Behind a satellite camera's detector frame sits a readout board that needs a dark, vented housing, which also carries 155 N of launch load into one of the camera's feet. From the optical axis at the frame's rear face, the frame has M3 threads at 59 mm to each side and 40 mm up and down; the foot's M4 screw comes from below, 11 mm back and 56 mm to the right, into an underside 61 mm down. The board is 90 x 96 mm with M3 holes at 80 x 86, gives off a few watts and is centred 10 mm left and 5 mm up; a flat cable comes through from the frame 46 mm right and 21 mm up, two leads leave downward at 18.5 and 1.5 mm left, and two housings are needed a year.

The tray must keep light out, lead heat away and hold a foot, so it is milled from solid 6061-T6 with no seams but its open back, which a screwed cover closes.

The tray is 18 mm deep, with a 2 mm floor and 2.5 mm walls. Four 5 mm bosses lift the board off the floor and take its heat into the metal. A 10 x 20 mm slot passes the flat cable just beyond the board's edge.

The bottom wall is much thicker, 11 mm. It holds the foot's M4 thread, 8.3 mm deep; with the tap's run-out the hole ends 10.3 mm up, so 0.7 mm still closes it against light. Two 13 mm ports for the leads and an M5 hole for a breather also go through this wall. Once the leads are in, black epoxy must fill both ports round them to keep the light out; the breather's sintered core passes air but no light.

Eight M2.5 threads round the edge take the cover's screws. A 2 mm lip widens the tray from 166 to 169 mm, and its left wing has three shallow blind holes.

CAD program (FreeCAD, mm):

```python
"""Readout tray. The origin is on the optical axis at the camera housing's front face, so the frame's rear face is at x = 122; x runs back, y to the right seen from behind, z up."""

import FreeCAD as App
import Part
from FreeCAD import Vector
from math import cos, radians, sin, tan

PITCH = {2: 0.4, 2.5: 0.45, 3: 0.5, 4: 0.7, 5: 0.8}
CLEAR = {2: 2.4, 2.5: 2.9, 3: 3.4, 4: 4.5, 5: 5.5}
R_MID = 4.2
RIB = 2.5
TRAY_PORT_D = 13
CAM_L = 96
CAM_H = 122
BREATHERS = [(54.5, 55.5), (132, 30)]
FRAME_L = 26
FRAME_ROOM = (110, 104, 2)
TRAY_L, TRAY_Y, TRAY_TOP, TRAY_WING_HOLES, TRAY_LIP = 18, (-98, 68), 63, (50, 28, 1), (3, -12)
TRAY_WING_HOLE = (2, 1.2)  # blind, to keep the light out
TRAY_FLOOR, TRAY_WALL, TRAY_SILL, TRAY_SCREWS, TRAY_BOSS, READOUT_AT = 2, 2.5, 11, (118, 80), 7, (-10, 5)
CAM_FOOT_THREAD = 8.3
CAM_FEET = [(7, -57, -90), (109, -57, -90), (7, 56, 180), (133, 56, 0)]  # screw under the camera, and the way the foot points
BOARD_PITCH = (80, 86)
PLUG_PITCH = 17
DETECTOR_PLUG = (-30, 21)
X = Vector(1, 0, 0)
Z = Vector(0, 0, 1)


def four(pitch, at=(0, 0)):
    """The corners of a rectangular hole pattern."""
    a, b = pitch
    return [(at[0] + i * a / 2, at[1] + j * b / 2) for i in (-1, 1) for j in (-1, 1)]


def level(points, z):
    return [Vector(x, y, z) for x, y in points]


def drilled(d, depth, way, points):
    """Holes that open toward way, through or with a flat floor."""
    return [Part.makeCylinder(d / 2, depth, p, way * -1) for p in points]


def tapped(size, depth, way, points):
    """Blind threads, with the tap drill two pitches deeper."""
    core, end = (size - PITCH[size]) / 2, depth + 2 * PITCH[size]
    tips = [Part.makeCone(core, 0, core * tan(radians(20)), p - way * end, way * -1) for p in points]
    return drilled(size, depth, way, points) + drilled(2 * core, end, way, points) + tips


def slot(a, b, width):
    """A flat slot with its end arcs centred on a and b."""
    a, b = Vector(a[0], a[1], 0), Vector(b[0], b[1], 0)
    run = (b - a).normalize() * (width / 2)
    side = Vector(-run.y, run.x, 0)
    return Part.Face(Part.Wire([
        Part.LineSegment(a - side, b - side).toShape(),
        Part.Arc(b - side, b + run, b + side).toShape(),
        Part.LineSegment(b + side, a + side).toShape(),
        Part.Arc(a + side, a - run, a - side).toShape(),
    ]))


def pocket(field, r, x, depth, ribs, bosses):
    """What a cutter with corners of r clears of a field (y0, y1, z0, z1), round ribs (from, to, width) and bosses (at, d)."""
    y0, y1, z0, z1 = field
    reach = Part.makePlane(y1 - y0 - 2 * r, z1 - z0 - 2 * r, Vector(y0 + r, z0 + r, 0))
    kept = [slot(a, b, width + 2 * r) for a, b, width in ribs]
    for at, d in bosses:
        kept.append(Part.Face(Part.Wire(Part.makeCircle(d / 2 + r, Vector(at[0], at[1], 0)))))
    reach = reach.cut(kept).Faces[0]
    cleared = Part.Face(reach.OuterWire).makeOffset2D(r)
    return cleared.extrude(Z * depth).transformed(App.Placement(Vector(x, 0, 0), SECTION).toMatrix())


CAM_LOW = -CAM_H / 2
SECTION = App.Rotation(Vector(1, 1, 1), 120)  # sketches in (y, z), square to the optical axis


def along(points, x):
    return [Vector(x, y, z) for y, z in points]


TRAY_X = CAM_L + FRAME_L
READOUT_X, TRAY_SLOT = TRAY_X + TRAY_FLOOR + 5, (FRAME_ROOM[0] / 2 - 9, DETECTOR_PLUG[1])
TRAY_COVER_SCREWS = [(y, z) for y in (TRAY_Y[0] + 4 + k * (TRAY_Y[1] - TRAY_Y[0] - 8) / 3 for k in range(4)) for z in (CAM_LOW + 4, TRAY_TOP - 4)]
TRAY_PORTS = [Vector(TRAY_X + (TRAY_FLOOR + TRAY_L) / 2, READOUT_AT[0] + s * PLUG_PITCH / 2, CAM_LOW) for s in (-1, 1)]

field = (TRAY_Y[0] + TRAY_WALL, TRAY_Y[1] - TRAY_WALL, CAM_LOW + TRAY_SILL, TRAY_TOP - TRAY_WALL)
lugs = [(p, TRAY_BOSS) for p in TRAY_COVER_SCREWS]
# the lower lugs stand in the sill, each tied to its edge
ties = [(p, (p[0], field[2]), RIB) for p in TRAY_COVER_SCREWS if p[1] < field[2]]

piece = Part.makeBox(TRAY_L, TRAY_Y[1] - TRAY_Y[0], TRAY_TOP - CAM_LOW, Vector(TRAY_X, TRAY_Y[0], CAM_LOW))

# the wing on the left, with a rounded inner corner
y, z, r = TRAY_Y[0], TRAY_LIP[1], 2.5
bend = Part.Arc(
    Vector(TRAY_X, y, z - r),
    Vector(TRAY_X, y - r + r * cos(radians(45)), z - r + r * sin(radians(45))),
    Vector(TRAY_X, y - r, z),
).toShape()
rim = Part.makePolygon(along([
    (y - r, z),
    (y - TRAY_LIP[0], z),
    (y - TRAY_LIP[0], TRAY_TOP),
    (y + 1, TRAY_TOP),
    (y + 1, CAM_LOW),
    (y, CAM_LOW),
    (y, z - r),
], TRAY_X))
wing = Part.Face(Part.Wire([bend] + rim.Edges)).extrude(X * TRAY_FLOOR)
piece = piece.fuse(wing).removeSplitter()

# the board's standoffs: one is tied to the lug beside it, the others stand free
standoffs = four(BOARD_PITCH, READOUT_AT)
tied = standoffs.pop(1)
piece = piece.cut(pocket(field, R_MID, READOUT_X, TRAY_L, ties, lugs))
low = pocket(
    field, R_MID, TRAY_X + TRAY_FLOOR, READOUT_X - TRAY_X - TRAY_FLOOR,
    ties + [(tied, TRAY_COVER_SCREWS[3], RIB)], lugs + [(tied, 6.5)],
)
low = low.cut(drilled(6.5, READOUT_X - TRAY_X - TRAY_FLOOR, X, along(standoffs, READOUT_X)))
piece = piece.cut(low).removeSplitter()

# for the detector's flat cable
cable = Part.makeBox(TRAY_FLOOR, 10, 20, Vector(TRAY_X, TRAY_SLOT[0] - 5, TRAY_SLOT[1] - 10))
cable = cable.makeFillet(R_MID, [e for e in cable.Edges if e.BoundBox.XLength > 1])

holes = [cable]
holes += drilled(CLEAR[3], TRAY_FLOOR, X * -1, along(four(TRAY_SCREWS), TRAY_X))
holes += drilled(*TRAY_WING_HOLE, X * -1, [Vector(TRAY_X, TRAY_Y[0] + 9, z) for z in TRAY_WING_HOLES])
holes += drilled(3, READOUT_X - TRAY_X, X, along(four(BOARD_PITCH, READOUT_AT), READOUT_X))
holes += tapped(2.5, 5, X, along(TRAY_COVER_SCREWS, TRAY_X + TRAY_L))
holes += tapped(4, CAM_FOOT_THREAD, Z * -1, level([CAM_FEET[3][:2]], CAM_LOW))
holes += drilled(TRAY_PORT_D, TRAY_SILL, Z * -1, TRAY_PORTS)
holes += drilled(5, TRAY_SILL, Z * -1, level(BREATHERS[1:], CAM_LOW))

result = piece.cut(holes).removeSplitter()
Part.show(result)
```
